A robot vacuum drives on two wheels, and this is the piece between axle and tyre; we need 100,000 a year. Measure along the axle from the tyre's middle, positive toward the gear case.

The rubber tyre, 62 mm across and 16 wide, is moulded straight onto the part. The steel axle is 5 mm thick and knurled from −6.4 to 1.7. Its head, 8 mm across and 1.6 thick, bears at −6.9 from the far side and must not stick out. The gear case's bearing boss, 10.4 mm across, reaches in to 2.7 and doesn't turn; the case's side plate stands at 9.1.

Torque peaks at 0.2 N m. Set down hard on one wheel, the robot puts 17 N on the tyre. Dust and hair are everywhere.

The bearing boss reaches well inside the tyre's width, so the hub is a cup that opens toward the gear case. This keeps the bearing close to the load.

It is moulded in ABS. The rim is 54 mm across, which leaves 4 mm of rubber, and 1.8 mm thick like the web. Six spokes, 1.2 thick, tie the rim to the middle. The bore is 4.96 mm for a press on the 5 mm knurl, and a counterbore of 8.6 sinks the axle's head. The inner boss ends at 2.5, 0.2 short of the bearing.

The tyre must not slip round. Six keys stand 1 mm proud of the rim; at 27.5 mm radius the peak torque is 7.3 N, shared among them. A flange 58 mm across and 1 thick closes the end away from the gear case, and gives the tyre's mould an edge to shut against.

The part in FreeCAD (millimetres):

```python
"""Wheel hub."""

import math

import FreeCAD as App
import Part
from FreeCAD import Vector

RIB_DRAFT = 0.75
PIN_FIT = 0.04
TRACK = 181
TYRE_W = 16
HUB_D = 54
HUB_FLANGE = (58, 1)
CASE_SEAM = 108
BUSH_AT = -14.8
AXLE_HEAD = -24.4


def tan(angle):
    return math.tan(math.radians(angle))


def cone(start_radius, end_radius, start, end):
    """An upright cone about the Z axis, from start to end in either direction."""
    return Part.makeCone(start_radius, end_radius, abs(end - start), Vector(0, 0, start), Vector(0, 0, end - start))


def disc(diameter, start, end, draft=RIB_DRAFT):
    """A round prism that has its diameter at start and narrows toward end."""
    return cone(diameter / 2, diameter / 2 - abs(end - start) * tan(draft), start, end)


def panel(x0, x1, y0, y1, bottom, top, inset):
    """A rectangular prism that has its size at the bottom and narrows by inset on each side toward the top."""
    wedge = Part.makeWedge(x0, bottom, y0, y0 + inset, x0 + inset,
                           x1, top, y1, y1 - inset, x1 - inset)
    return wedge.rotated(Vector(0, 0, 0), Vector(1, 0, 0), 90)


def around(shape, angles):
    return [shape.rotated(Vector(0, 0, 0), Vector(0, 0, 1), angle) for angle in angles]


def boss_body(diameter, root, top, draft=RIB_DRAFT):
    """A round boss that has its diameter at the top and thickens toward the root."""
    return cone(diameter / 2 + abs(top - root) * tan(draft), diameter / 2, root, top)


def hole(diameter, mouth, end, lead=0.0):
    """A straight upward hole, with a lead-in chamfer at the mouth."""
    tools = [Part.makeCylinder(diameter / 2, end - mouth - lead, Vector(0, 0, mouth + lead))]
    if lead:
        tools.append(cone(diameter / 2 + lead, diameter / 2, mouth, mouth + lead))
    return tools


def cored(diameter, mouth, end, lead=0.3):
    """A downward hole, which narrows from the mouth so that its pin draws."""
    far = diameter / 2 - (abs(end - mouth) - lead) * tan(RIB_DRAFT)
    return [cone(diameter / 2 + lead, diameter / 2, mouth, mouth - lead),
            cone(diameter / 2, far, mouth - lead, end)]


def hub_rim():
    """The hub's outside, with the flange at the end away from the gear case and the keys that carry the tyre's torque."""
    bottom, key_top = -TYRE_W / 2, TYRE_W / 2 - 3
    key = panel(HUB_D / 2 - 1, HUB_D / 2 + 1, -0.8, 0.8, bottom, key_top, (key_top - bottom) * tan(RIB_DRAFT))
    flange = Part.makeCylinder(HUB_FLANGE[0] / 2, HUB_FLANGE[1], Vector(0, 0, bottom - HUB_FLANGE[1]))
    rim = flange.fuse(disc(HUB_D, bottom, TYRE_W / 2))
    return rim.multiFuse(around(key, range(0, 360, 60))).removeSplitter()


def make_wheel_hub():
    """A cup that opens toward the gear case."""
    half, face, shift = TYRE_W / 2, -TYRE_W / 2 - HUB_FLANGE[1], CASE_SEAM - TRACK / 2
    head, boss = AXLE_HEAD + shift, BUSH_AT + shift - 0.2

    part = hub_rim().cut(disc(HUB_D - 3.6, half, face + 1.8))

    # the spokes have their size at the top and widen toward the floor
    root, top = face + 1, boss - 1
    grow = (top - root) * tan(RIB_DRAFT)
    spoke = panel(3.6 - grow, HUB_D / 2 - 1 + grow, -0.6 - grow, 0.6 + grow, root, top, grow)
    part = part.multiFuse(around(spoke, range(30, 360, 60))).removeSplitter()

    part = part.fuse(boss_body(12, face + 1, head + 1.6)).removeSplitter()
    part = part.fuse(boss_body(9, face + 1, boss)).removeSplitter()
    for tool in hole(8.6, face, head) + hole(5 - PIN_FIT, head, boss, 0.3) + cored(5.2, boss, boss - 1.5):
        part = part.cut(tool)
    return part.removeSplitter()


result = make_wheel_hub()
Part.show(result)
```
